A ring that sets how deep a bevel pinion meshes.
- It lies between the back of a tapered bearing's cup and the shoulder in an iron housing.
- The cup is 42 mm outside. Its seat has the same diameter and a small radius in the corner.
- The shoulder's bore is 36.5 mm; the bearing's cage turns inside it and needs at least 36.
- Housing, bearing and pinion each vary, so the right thickness is known only once they are measured. The nominal gap is 0.5 mm.
- Thrust through the ring: about 8 kN in an emergency stop, in oil.
- One for each unit, 2,000 units a year.

This is a flat ring whose thickness is the only thing that varies, so it is cut from hard strip in graded thicknesses, 0.5 nominal, and picked at assembly. Laser cutting needs no tool for each grade. Spring steel strip comes flat, hard and close in thickness.

The bore is 36.5, the same as the shoulder's, so it supports the cup as far in as the housing does and still clears the cage. Standard shim rings don't combine that bore with this outside.

The outside is 41.5. That leaves 0.25 all round in the seat and keeps the ring off the corner radius, which would otherwise lift it.

The area is 306 mm², so 8 kN presses on it with 26 MPa. After cutting, the rings are tumbled, because a burr would tilt the cup.

The model, in CadQuery:

```python
"""Pinion shim. Cut in graded thicknesses. DIN 988 has no ring of this outside whose bore clears the cage."""

import cadquery as cq

tube_throat = 36.5
bearing_32004 = (20, 42, 15, 15, 12, 25, 36)
shim_t = 0.5  # nominal; the thickness is chosen in assembly for pinion depth
pinion_shim_d = bearing_32004[1] - 0.5  # the shim lies behind the bearing's cup, clear of the seat's corner
bore = tube_throat
outside = pinion_shim_d
thickness = shim_t

result = cq.Workplane("XY").circle(outside / 2).circle(bore / 2).extrude(thickness)
```
